Each of the twelve teeth of a servo motor's stator needs a coil; four in series make a phase. That's 72,000 coils a year.

The coil goes round an insulated core 17.1 mm wide and 55.8 mm long, with end edges rounded to 2.4 mm. The cheeks leave 17.2 mm between them, from 51.5 to 68.8 mm from the motor's axis. The outer cheek has an open slot for the coil's start on either side, 2.8 mm wide, with its middle 9.7 mm from the tooth's middle. Teeth stand 30 degrees apart and neighbours share a slot, so stay inside the line halfway between them.

One turn on every tooth gives the motor 0.031 N m per ampere with warm magnets. It must reach 11.5 N m at 16.7 A, and it sees 42 A at peak. Heat is the limit, so use the slot well.

Both ends must stand up at the rear, parallel to the shaft, 12.2 mm past the 50 mm stack: the start 73.1 mm out and 9.4 mm beside the tooth's middle, the finish 56.3 mm out and 13.3 mm to the other side.

11.5 N m / 16.7 A / 0.031 gives 22.2 turns, so the coil has 23. It is wound in place from enamelled copper wire.

The wire is 1.6 mm thick, or 2.0 mm², which makes 8.3 A/mm² at 16.7 A. Nine turns at 1.93 mm pitch take 17.0 mm and fill the first layer from cheek to cheek. Eight and six follow in the second and third. The third layer stays about 1 mm inside the halfway line, so neighbouring coils keep some 1.9 mm apart.

Three layers also put the ends where they are wanted. The start lies at the outer cheek and steps outwards through a slot in it. The last layer runs inwards and ends 56.3 mm out, on the other side of the tooth.

The bends grow from 3.25 mm radius in the first layer by one layer pitch each, so the layers nest round the core's ends. The mean turn is about 158 mm long.

The part in build123d (millimetres):

```python
"""Stator coil."""

from build123d import *

SHEET_T = 0.5
SHEETS = 100
STACK_L = SHEETS * SHEET_T
WIRE_D, TURN_PITCH, LAYER_PITCH, LAYER_TURNS = 1.6, 1.93, 1.93, (9, 8, 6)
FIRST_TURN, FIRST_LAYER, COIL_BEND, COIL_RISE = 67.9, 9.4, 3.25, 0.5
LEAD_BEND, LEAD_OUT, LEAD_KNEE, LEAD_END = 2.5, 5.2, 2.5, 12.2


def coil_corners():
    """The wire's way round a tooth that lies along x, from z = 0 down the stack: (corner, bend radius)."""
    turns, place = [], -1
    for layer, count in enumerate(LAYER_TURNS):
        for _ in range(count):
            place += -1 if layer % 2 else 1
            turns.append((FIRST_TURN - place * TURN_PITCH, FIRST_LAYER + layer * LAYER_PITCH, COIL_BEND + layer * LAYER_PITCH))
    u, v, _ = turns[0]
    rear = -STACK_L
    corners = [((u + LEAD_OUT, -v, rear - LEAD_END), 0), ((u + LEAD_OUT, -v, rear - LEAD_KNEE), LEAD_BEND), ((u, -v, rear - LEAD_KNEE), LEAD_BEND)]
    for (u, v, r), following in zip(turns, turns[1:] + [None]):
        corners += [((u, -v, COIL_RISE + r), r), ((u, v, COIL_RISE + r), r)]
        if following:
            u2, v2, r2 = following
            corners += [((u, v, rear - COIL_RISE - r2), r), ((u2, -v2, rear - COIL_RISE - r2), r2)]
    return [(Vector(p), r) for p, r in corners + [((u, v, rear - LEAD_END), 0)]]


corners = coil_corners()
with BuildPart() as coil:
    with BuildLine() as way:
        at = corners[0][0]
        for (before, _), (corner, r), (after, _) in zip(corners, corners[1:], corners[2:]):
            arriving, leaving = (corner - before).normalized(), (after - corner).normalized()
            Line(at, corner - arriving * r)
            at = corner + leaving * r
            TangentArc(corner - arriving * r, at, tangent=arriving)
        Line(at, corners[-1][0])
    with BuildSketch(Plane(corners[0][0])):
        Circle(WIRE_D / 2)
    sweep(path=way.wire())

result = coil.part
```
